- Body of the cutting-oil tank under a lathe. It must hold at least 180 litres with some freeboard. 300 a year.
- It slides in lengthwise between the machine's legs: 732 mm wide, 1,395 long.
- Datum: underside, left end, front face. A chip basket slides across the top at 247 above the underside, on runners inside the tank; nothing may stand higher there.
- End plates, baffles and a partial lid are made separately, cut to the tank's inside and welded in.
- Two cross runners under it, 150 from each end, carry it.
- A weld-on G1/2 drain coupling, 28 mm outside, sits on the front face, 260 from the left end and 24 above the underside.
- Neat oil inside, drips and chips outside.

The basket fixes the rim at 247, so volume has to come from the floor area. I take 1,345 x 700 outside, which leaves 32 mm of play in width for sliding in. With ends of the same 3 mm plate, oil 215 deep makes 1,339 × 694 × 215 = 200 litres, with 29 mm of freeboard.

The body is one laser-cut blank of S235, bent twice into a U with an inside radius of 3. The long bottom edges, which always stand in oil, are then bends and not welds; only the ends and the drain need tight seams. Mild steel welds easily, and paint protects the outside.

The one hole is 18 mm, for the drain. It is smaller than the coupling's 28 mm, so the coupling lands on plate all round for its weld. At 24 above the underside it leaves about 12 mm of oil on the floor, but stays clear of the bend.

The model, in build123d:

```python
"""Oil tank, drawn where it stands in the machine: x runs to the right, y to the rear and z up.
The brief's datum (left end, front face, underside) lies at x = 40, y = 235, z = 53."""

import math
from build123d import *

SHEET = 2
TANK_X0, TANK_X1, TANK_Y0, TANK_Y1, TANK_Z0, TANK_Z1 = 40, 1385, 235, 935, 53, 300
DRAIN_AT = (300, TANK_Z0 + 24)
CUT = Mode.SUBTRACT
WAYS = {"+x": (1, 0, 0), "-x": (-1, 0, 0), "+y": (0, 1, 0), "-y": (0, -1, 0), "+z": (0, 0, 1), "-z": (0, 0, -1)}


def point(axis, w, u, v):
    return Vector(*{"x": (w, u, v), "y": (u, w, v), "z": (u, v, w)}[axis])


def facing(way, w, u, v):
    """A place whose z points the given way."""
    return Plane(point(way[1], w, u, v), x_dir=point(way[1], 0, 1, 0), z_dir=WAYS[way]).location


def rounded(corners, radii, closed):
    """Lines through the corners, joined by tangent arcs."""
    spans = []
    for k, (corner, r) in enumerate(zip(corners, radii)):
        if not r:
            spans.append((corner, None, corner))
            continue
        back, on = (corners[k - 1] - corner).normalized(), (corners[(k + 1) % len(corners)] - corner).normalized()
        half = math.acos(back.dot(on)) / 2
        reach = r / math.tan(half)
        spans.append((corner + back * reach, corner + (back + on).normalized() * (r / math.sin(half) - r), corner + on * reach))
    edges = []
    for k, (start, middle, end) in enumerate(spans):
        if middle is not None:
            edges.append(Edge.make_three_point_arc(start, middle, end))
        following = spans[(k + 1) % len(spans)][0]
        if (closed or k + 1 < len(spans)) and (following - end).length > 1e-6:
            edges.append(Edge.make_line(end, following))
    return Wire(edges)


def sketch(axis, w, corners):
    """A face through corners (u, v) or (u, v, radius)."""
    return Face(rounded([point(axis, w, *c[:2]) for c in corners], [c[2] if len(c) > 2 else 0 for c in corners], True))


def prism(axis, w0, w1, corners, mode=Mode.ADD):
    extrude(sketch(axis, w0, corners), amount=w1 - w0, dir=point(axis, 1, 0, 0), mode=mode)


def rounds(axis, w0, w1, d, spots=((0, 0),), mode=Mode.ADD):
    with Locations(*[facing("+" + axis, (w0 + w1) / 2, u, v) for u, v in spots]):
        Cylinder(d / 2, abs(w1 - w0), mode=mode)


def bores(axis, w0, w1, d, spots=((0, 0),)):
    rounds(axis, w0, w1, d, spots, CUT)


def shifted(path, amounts, closed=False):
    """The path with each leg moved to its left, all by one amount or each by its own."""
    corners = [Vector(*c[:2]) for c in path]
    legs = [(b - a).normalized() for a, b in zip(corners, corners[1:] + corners[:closed])]
    normals = [Vector(-leg.Y, leg.X) for leg in legs]
    amounts = amounts if isinstance(amounts, list) else [amounts] * len(legs)
    moved = []
    for k, corner in enumerate(corners):
        i, j = (k - 1, k) if closed else (max(k - 1, 0), min(k, len(legs) - 1))
        m, n, a, b = normals[i], normals[j], amounts[i], amounts[j]
        turn = m.cross(n).Z
        step = n * b if abs(turn) < 1e-9 else Vector(a * n.Y - b * m.Y, b * m.X - a * n.X) / turn
        moved.append((corner.X + step.X, corner.Y + step.Y))
    return moved


def sheet_faces(path, t):
    """Both faces of a bent sheet that lies left of the path (right, if t is negative). Inside radius: t, or a corner's third number."""
    near, far = [c[:2] for c in path], shifted(path, t)
    for k in range(1, len(path) - 1):
        a, b, c = (Vector(*p[:2]) for p in path[k - 1:k + 2])
        r = path[k][2] if len(path[k]) > 2 else abs(t)
        outside = (b - a).cross(c - b).Z * t > 0
        near[k], far[k] = (*near[k], r + abs(t) * outside), (*far[k], r + abs(t) * (not outside))
    return near, far


def folded(axis, w0, w1, path, t=SHEET):
    near, far = sheet_faces(path, t)
    prism(axis, w0, w1, near + far[::-1])


# 200 litres at 215 deep
with BuildPart() as piece:
    folded("x", TANK_X0, TANK_X1, [(TANK_Y0, TANK_Z1), (TANK_Y0, TANK_Z0), (TANK_Y1, TANK_Z0), (TANK_Y1, TANK_Z1)], 3)
    bores("y", TANK_Y0, TANK_Y0 + 3, 18, [DRAIN_AT])

result = piece.part
```
